This part carries everything inside a 1U server's front cover. Datum: x right from the middle, z up from mid-height, y back from the cover's face.

- Steel skin: inside 480.4 x 41.6 mm, ends sloping back 15° from x = ±188. Both flanges have windows at x = -220, -175, -105, -35, 35, 105, 175 and 210, y = 16.7 to 21.3, 9.6 mm wide (8.4 at -35).
- Ears' face: y = 29 to 30.5. Right slots at z = ±9 take 10 mm parts; outer edges x = 220.5. A left slot takes 3.2 x 10.5 mm at x = -210.25, z = -2.5. The ears are hollow, 20 mm deep; what enters them stays within x = ±225, between the rack's posts.
- Latch slider: left of x = -212, moves 6 mm in z. Its release button, 7 x 15.6 mm, reaches it from the front at about x = -232, z = -5.3, and moves with it.
- Lock barrel: 10 mm, 8.8 over flats, at x = 169.7, z = 7; head seats at y = 4.
- Lock bar: 1.2 mm thick, slides in x at z = 16.9 to 18.1.
- Screwed on from the rear at y = 22, with 2.9 mm thread-forming screws: latch cover, from the left end to x = -202, at x = -208.5, z = 8.3 and -13.3; lock cover at x = 159, z = -1.3 and x = 182.5, z = 10; earth spring at x = 212.7, z = 0.
- Lock plate: 2 mm steel at y = 8 to 10, keys the barrel to the lock cover's two bosses through 6.9 mm holes.

Either end takes 100 N forward or down. Cooling air passes through. 40,000 a year.

So many interfaces in one piece call for an injection moulding. I choose PC-ABS V0 because it stands in a server's inlet air. Everything draws front to back.

The outline is 478.8 x 41.1 mm, which leaves 0.8 mm at each end for the plastic to grow inside the steel. Rails are 2 mm thick. Between them a honeycomb of 2.4 mm ribs backs the skin and lets air through. Barbs 0.8 mm high snap into the sixteen windows.

At the right, two hooks 3 mm thick reach behind the ear with 4 mm toes. With 52 N on each, 3.5 mm off the shank's centre, they see about 14 MPa. Openings in front of the toes let the mould form them without lifters. At the left, a tapered peg fits the ear's slot and carries that end.

Slotted gussets under the top rail guide the bar, and a collar with flats holds the lock.

The part in FreeCAD (millimetres):

```python
"""Frame."""

import FreeCAD as App
import Part
from FreeCAD import Vector
from math import cos, hypot, radians, sin, tan

WIDTH, HEIGHT, SHEET = 482, 43.2, 0.8
PITCH = 7
COLUMN = PITCH * cos(radians(30))
KNEE_COLUMN = 31
KNEE, WING = KNEE_COLUMN * COLUMN, 15  # where the wings begin, and their slope
RELIEF = 2
REAR = 24  # rear edge of skin and frame
BEVEL_X, BEVEL_Y = 222, 18.5  # the right end is bevelled, so that the bezel swings 20 degrees on its hooks
SNAP_XS = (-220, -175, -105, -35, 35, 105, 175, 210)  # windows in both flanges snap over barbs of the frame; the outer ones hold the wings against a pull at their tips
SNAP_Y = 21
SNAP_W = 8
SNAP_L = 4
SNAP_BARB = 0.8
SNAP_RAMP = 15
END_PLAY = 0.8
GATE = (6, 1.5)
WALL, ROOT_R, DRAFT, FINE_DRAFT, FIT, PLAY = 2, 0.6, 1, 0.5, 0.1, 0.2  # of all the mouldings
FRONT = SHEET + FIT
COAT_PLAY = 0.25  # between rails and flanges, before the skin is coated
FRAME_W, FRAME_H = WIDTH - 2 * (SHEET + END_PLAY), HEIGHT - 2 * (SHEET + COAT_PLAY)
CELL, RIB, RIB_Y = 14 * COLUMN / 3, 2.4, 8  # honeycomb: side, rib, and its rear face
POST_Z, POST_Y, POST_FOOT = 2.5 * PITCH, 21, 5.6  # gussets where the ribs meet the rails
POST_XS = [side * column * COLUMN for side in (-1, 1) for column in (4, 10, 18, 24, 32)] + [-22 * COLUMN]
BOX_X, COVER_EDGE, COVER_Y = 210, -202, REAR - WALL  # the latch box's inner wall, its cover's edge, and the seat of the covers
RAIL_Z, BOX_WALL = FRAME_H / 2 - WALL / 2, -BOX_X - WALL - FIT  # inside the rails, where ribs and walls end; the slider's side of the inner wall
LABEL_X = -172.5  # edge of the web that closes the lower left half cell
FLOOR = 2.7  # the latch box's floor, under the wing's face
BOSS_D, PILOT, PILOT_Y, SCREW_HOLE, LEAD_IN = 6.4, 2.45, 10, 3.2, 1  # for thread-forming screws of 2.9
LATCH_SCREWS = ((-208.5, 8.3), (-208.5, -13.3))
TIE_X = -203  # edge of the web that ties the upper latch screw's boss to the top rail, in front of the lock bar
LOCK_SCREWS = ((159, -1.3), (182.5, 10))
EAR_Y, EAR_T, RACK_X = 29, 1.5, 225  # the ears' face, its thickness, and the posts' inner edge
KEEPER_Y, SEAT_Y = EAR_Y + EAR_T, EAR_Y - 0.6  # hooks and catches bear behind the face; hard seats stop a push
HOOK_PITCH, BARB, SHUT_OFF = 18, 4, 0.5  # of hooks and catches; margin of the steel that forms their barbs
HOOK_T, HOOK_W, HOOK_END, HOOK_LEAD = 3, 10, KEEPER_Y + 3, 1.2  # fixed hooks
TOE_X = RACK_X - 0.5 - BARB
HOOK_X, HOOK_ZS = TOE_X - HOOK_T, (-HOOK_PITCH / 2, HOOK_PITCH / 2)
CATCH_TOP = 12.3
CATCH_END = KEEPER_Y + 7
GUIDE_Z, GUIDE_H, GUIDE_T, GUIDE_END, GUIDE_NOSE = -2.5, 11, 3.7, CATCH_END + 7, 2  # the peg that carries the left end until it clicks
EARTH_W = 8
EARTH_X = HOOK_X - 0.8 - EARTH_W / 2
SCREWS = (*LATCH_SCREWS, *LOCK_SCREWS, (EARTH_X, 0))
BUTTON_U = -46.2
WINDOW_Z = -2.3
WINDOW_W = 8.6
WINDOW_H = 23
SLIDER_TOP = CATCH_TOP
SLIDER_FACE = FLOOR + PLAY
STUB_U, GROOVE_W, GROOVE_H = -42.6, 5, 0.5  # the stub of the slider's gate lies in a groove of the bottom rail
LOCK_COLUMN, LOCK_ROW = 28, 1
LOCK_X, LOCK_Z = LOCK_COLUMN * COLUMN, LOCK_ROW * PITCH
LOCK_HEAD = 12.2
LOCK_D = 10
LOCK_FLATS = 8.8
LOCK_SEAT, COLLAR_D = 4, 15  # the frame's collar round the barrel
THROW = 5.5
BAR_T = 1.2
BAR_FRONT = 9.2
BAR_TOP = 18.1
BAR_END = 197
BAR_PLAY = 0.4
YOKE_X = LOCK_X - THROW
BOLT_Z = SLIDER_TOP + PLAY + FIT
SKIRT = 1.6


def wing(side, slope=WING):
    """The face of the left (-1) or right (1) wing, from its knee."""
    turn = App.Rotation(Vector(0, 0, 1), side * slope) * App.Rotation(Vector(1, 0, 0), 90)
    return App.Placement(Vector(side * KNEE, 0, 0), turn)


def block(plane, size, offset=0):
    """A cube that stands centred on a plane, or at an offset from it."""
    cube = Part.makeBox(size, size, size)
    cube.Placement = plane * App.Placement(Vector(-size / 2, -size / 2, offset), App.Rotation())
    return cube


def slab(corners, half, z=0):
    """An outline seen from above, extruded by half to either side of z."""
    points = [Vector(x, y, z - half) for x, y in corners]
    return Part.Face(Part.makePolygon(points + points[:1])).extrude(Vector(0, 0, 2 * half))


def span(x0, x1, z0, z1):
    """The corners of a rectangle."""
    (x0, x1), (z0, z1) = sorted((x0, x1)), sorted((z0, z1))
    return [(x0, z0), (x1, z0), (x1, z1), (x0, z1)]


def widen(corners, margin):
    """The corners of a counterclockwise outline, with each side moved out by the margin."""
    moved = []
    for i, (x, z) in enumerate(corners):
        (x0, z0), (x1, z1) = corners[i - 1], corners[(i + 1) % len(corners)]
        a, b = hypot(x - x0, z - z0), hypot(x1 - x, z1 - z)
        ax, az = (z - z0) / a, (x0 - x) / a
        bx, bz = (z1 - z) / b, (x - x1) / b
        k = margin / (1 + ax * bx + az * bz)
        moved.append((x + k * (ax + bx), z + k * (az + bz)))
    return moved


def polygon(corners, y):
    """A closed outline at depth y."""
    points = [Vector(x, y, z) for x, z in corners]
    return Part.makePolygon(points + points[:1])


def prism(corners, y0, y1, taper=0, margin=0):
    """An outline, widened by the margin, carried from depth y0 to y1, narrowing by the taper."""
    if margin:
        corners = widen(corners, margin)
    if not taper:
        return Part.Face(polygon(corners, y0)).extrude(Vector(0, y1 - y0, 0))
    end = widen(corners, -abs(y1 - y0) * tan(radians(taper)))
    return Part.makeLoft([polygon(corners, y0), polygon(end, y1)], True, True)


def cones(points, radius, y0, y1, taper):
    """Round pegs carried from depth y0 to y1, narrowing by the taper."""
    run = abs(y1 - y0)
    end = radius - run * tan(radians(taper))
    return Part.makeCompound([Part.makeCone(radius, end, run, Vector(x, y0, z), Vector(0, y1 - y0, 0)) for x, z in points])


def drawn_in(run):
    """How far a finely drafted wall has drawn in after this run."""
    return run * tan(radians(FINE_DRAFT))


def plan(inset, rear):
    """The bezel seen from above, inset from the skin's outside."""
    x, knee = WIDTH / 2 - inset, KNEE - inset * tan(radians(WING / 2))
    y = inset + (x - knee) * tan(radians(WING))
    return [(-x, rear), (-x, y), (-knee, inset), (knee, inset), (x, y), (x, rear)]


def bevel():
    """What the right end lacks at its rear."""
    corners = [(BEVEL_X, REAR), (WIDTH / 2 - RELIEF, BEVEL_Y), (WIDTH, BEVEL_Y), (WIDTH, EAR_Y), (BEVEL_X, EAR_Y)]
    return slab(corners, HEIGHT)


def frame_form():
    """The frame's outside, before it is hollowed."""
    outline = span(-FRAME_W / 2, FRAME_W / 2, -FRAME_H / 2, FRAME_H / 2)
    form = prism(outline, SNAP_Y, 0, DRAFT).fuse(prism(outline, SNAP_Y, REAR, DRAFT))
    return form.common(slab(plan(FRONT, CATCH_END), HEIGHT))


def lock_bay():
    """The outline of the plate that closes the honeycomb round the lock."""
    lean, top, sill = tan(radians(30)), FRAME_H / 2 - WALL - 0.6, -5
    left, right = LOCK_X - CELL / 2 + 1.4, LOCK_X + CELL / 2 - 1.4
    return [(left - top * lean, top), (left, 0), (left + sill * lean, sill), (YOKE_X, sill), (YOKE_X + (top + sill) * lean, -top),
            (right + top * lean, -top), (right, 0), (right + top * lean, top)]


def frame_front_pockets():
    """Cored from the front: the lock's bay and its bosses, and the room under each hook's toe, with its lead-in."""
    tip, half = TOE_X + BARB + SHUT_OFF, HOOK_W / 2 + SHUT_OFF
    pockets = prism(lock_bay(), 0, LOCK_SEAT, DRAFT)
    pockets = pockets.fuse(cones(LOCK_SCREWS, SCREW_HOLE / 2, LOCK_SEAT, PILOT_Y - WALL, DRAFT))
    lead = HOOK_LEAD + SHUT_OFF
    for z in HOOK_ZS:
        room = prism(span(TOE_X, tip, z - half, z + half), KEEPER_Y, 0, -FINE_DRAFT)
        root = [e for e in room.Edges if e.CenterOfMass.y > KEEPER_Y - 0.01 and e.CenterOfMass.x < TOE_X + 0.01]
        room = room.makeFillet(ROOT_R / 2, root)
        lead_in = slab([(tip - lead, KEEPER_Y), (tip, KEEPER_Y), (tip, KEEPER_Y + lead * tan(radians(30)))], half, z)
        pockets = pockets.fuse(room).fuse(lead_in)
    return pockets


def guide_section(y):
    """The guide peg's corners at depth y."""
    less = drawn_in(y - FRONT)
    return span(BOX_WALL + less, BOX_WALL + GUIDE_T - less, GUIDE_Z - GUIDE_H / 2 + less, GUIDE_Z + GUIDE_H / 2 - less)


def mounts():
    """What the frame puts into the ears: at the left the guide peg, at the right two hooks on a wall whose edge is the hard seat."""
    parts = prism(span(HOOK_X - SHUT_OFF / 2, TOE_X + SHUT_OFF, -RAIL_Z, RAIL_Z), FRONT, SEAT_Y, FINE_DRAFT)
    for z in HOOK_ZS:
        hook = prism(span(HOOK_X, TOE_X + BARB, z - HOOK_W / 2, z + HOOK_W / 2), SEAT_Y - 1, HOOK_END, FINE_DRAFT)
        parts = parts.fuse(hook.makeChamfer(1, [e for e in hook.Edges if e.CenterOfMass.y > HOOK_END - 0.01]))
    parts = parts.fuse(prism(guide_section(FRONT), FRONT, GUIDE_END, FINE_DRAFT))
    parts = parts.fuse(prism(guide_section(GUIDE_END), GUIDE_END, GUIDE_END + GUIDE_NOSE, 20))
    return parts.common(slab(plan(FRONT, 2 * GUIDE_END), HEIGHT))


def cell_outline(size, radius, y):
    """A hexagon at depth y, size over its corners, widened by the radius that rounds them."""
    def at(i, turn):
        a, b = radians(60 * i), radians(60 * i + turn)
        return Vector(size / 2 * cos(a) + radius * cos(b), y, size / 2 * sin(a) + radius * sin(b))

    edges = []
    for i in range(6):
        edges.append(Part.Arc(at(i, -30), at(i, 0), at(i, 30)).toShape())
        edges.append(Part.LineSegment(at(i, 30), at(i + 1, -30)).toShape())
    return Part.Wire(edges)


inner_x, inner_z = FRAME_W / 2 - WALL, FRAME_H / 2 - WALL
stub = wing(-1).multVec(Vector(STUB_U, 0, -SLIDER_FACE)).x
rails = (
    frame_form()
    .cut(prism(span(-inner_x, inner_x, -inner_z, inner_z), REAR, 0, DRAFT))
    .cut(prism(span(stub - GROOVE_W / 2, stub + GROOVE_W / 2, -inner_z - GROOVE_H, 0), REAR, 0, DRAFT))
)

middle = wing(-1).multVec(Vector(BUTTON_U, WINDOW_Z, -(FRONT + FLOOR) / 2)).x
floor = (
    prism(span(-inner_x - 1, -BOX_X - 1, -RAIL_Z, RAIL_Z), FRONT, COVER_Y)
    .common(block(wing(-1), WIDTH, -FLOOR))
    .cut(prism(span(middle - WINDOW_W / 2, middle + WINDOW_W / 2, WINDOW_Z - WINDOW_H / 2, WINDOW_Z + WINDOW_H / 2), FRONT, COVER_Y))
)

ramp = App.Placement(Vector(0, SNAP_Y - SNAP_L, FRAME_H / 2 - FIT), App.Rotation(Vector(1, 0, 0), SNAP_RAMP))
barb = (
    prism(span(-SNAP_W / 2, SNAP_W / 2, RAIL_Z, FRAME_H / 2 + SNAP_BARB), SNAP_Y, SNAP_Y - SNAP_L, DRAFT)
    .cut(block(ramp, HEIGHT))
)

# honeycomb
frame = prism(span(-BOX_X, BOX_X, -RAIL_Z, RAIL_Z), FRONT, RIB_Y)
core = 2 * (CELL * cos(radians(30)) - RIB / 2 - 2 * ROOT_R) / cos(radians(30))
cell = Part.makeLoft([cell_outline(core, 2 * ROOT_R + run * tan(radians(DRAFT)), FRONT + run) for run in (0, RIB_Y)], True)
for i in range(-5, 6):
    for z in (0,) if i % 2 else (-CELL * cos(radians(30)), CELL * cos(radians(30))):
        frame = frame.cut(cell.translated(Vector(1.5 * CELL * i, 0, z)))
for x in POST_XS:
    for up in (-1, 1):
        frame = frame.fuse(Part.makeCylinder(POST_FOOT / 2, WALL, Vector(x, FRONT, up * POST_Z), Vector(0, 1, 0)))
        frame = frame.fuse(prism(span(x - RIB / 2, x + RIB / 2, up * (POST_Z - POST_FOOT / 2), up * RAIL_Z), FRONT, POST_Y, FINE_DRAFT))
corner = -LOCK_X - CELL / 2
frame = frame.fuse(prism([(corner - RAIL_Z * tan(radians(30)), -RAIL_Z), (LABEL_X, -RAIL_Z), (LABEL_X, 0), (corner, 0)], FRONT, FRONT + WALL))

# lock bay
barrel = cones([(LOCK_X, LOCK_Z)], LOCK_D / 2 + PLAY, RIB_Y, LOCK_SEAT, FINE_DRAFT)
flats = LOCK_FLATS / 2 + FIT + drawn_in(RIB_Y - LOCK_SEAT)
frame = (
    frame.fuse(prism(lock_bay(), FRONT, RIB_Y, DRAFT, margin=WALL))
    .cut(prism(lock_bay(), RIB_Y, LOCK_SEAT + WALL, DRAFT))
    .fuse(Part.makeCylinder(COLLAR_D / 2, RIB_Y - LOCK_SEAT - WALL, Vector(LOCK_X, RIB_Y, LOCK_Z), Vector(0, -1, 0)))
    .cut(
        prism(span(LOCK_X - LOCK_HEAD / 2, LOCK_X + LOCK_HEAD / 2, LOCK_Z - flats, LOCK_Z + flats), RIB_Y, LOCK_SEAT, FINE_DRAFT)
        .common(barrel)
    )
)

# the latch box's inner wall with its tie, and the lock bar's track
frame = (
    frame.fuse(prism(span(BOX_WALL, -BOX_X + FIT, -RAIL_Z, RAIL_Z), FRONT, BAR_FRONT - PLAY, FINE_DRAFT))
    .fuse(prism(span(BOX_WALL, TIE_X, LATCH_SCREWS[0][1], RAIL_Z), FRONT, BAR_FRONT - PLAY, FINE_DRAFT))
    .fuse(prism(span(BOX_WALL, -BOX_X + FIT, -RAIL_Z, BOLT_Z - BAR_PLAY), FRONT, COVER_Y, FINE_DRAFT))
    .cut(prism(span(-BOX_X + 1, BAR_END, BAR_TOP - BAR_T - PLAY, HEIGHT), BAR_FRONT - PLAY, REAR, -FINE_DRAFT))
    .fuse(rails)
    .fuse(floor)
)

frame = (
    frame.fuse(cones(SCREWS, BOSS_D / 2, COVER_Y, LOCK_SEAT + 1, -FINE_DRAFT))  # screw bosses
    .fuse(prism(span(EARTH_X, HOOK_X + 1, -SKIRT / 2, SKIRT / 2), COVER_Y, FRONT, -FINE_DRAFT))  # ties the earth spring's boss to the hooks' wall
    .common(frame_form())
    .cut(prism(span(-WIDTH, COVER_EDGE + PLAY, -HEIGHT, HEIGHT), REAR + 1, COVER_Y, DRAFT))  # the latch cover's seat
    .cut(bevel())
    .fuse(mounts())
)
for x in SNAP_XS:
    for turn in (0, 180):
        frame = frame.fuse(barb.rotated(Vector(0, 0, 0), Vector(0, 1, 0), turn).translated(Vector(x, 0, 0)))

frame = (
    frame.fuse(prism(span(-GATE[0] / 2, GATE[0] / 2, -RAIL_Z, -FRAME_H / 2 - SNAP_BARB), SNAP_Y, SNAP_Y + GATE[1], DRAFT))  # the gate's stub, at its longest
    .cut(cones(SCREWS, PILOT / 2, COVER_Y, PILOT_Y, FINE_DRAFT))
    .cut(cones(SCREWS, SCREW_HOLE / 2, COVER_Y, COVER_Y - LEAD_IN, 10 * DRAFT))
    .cut(frame_front_pockets())
)

result = frame.removeSplitter()
Part.show(result)
```
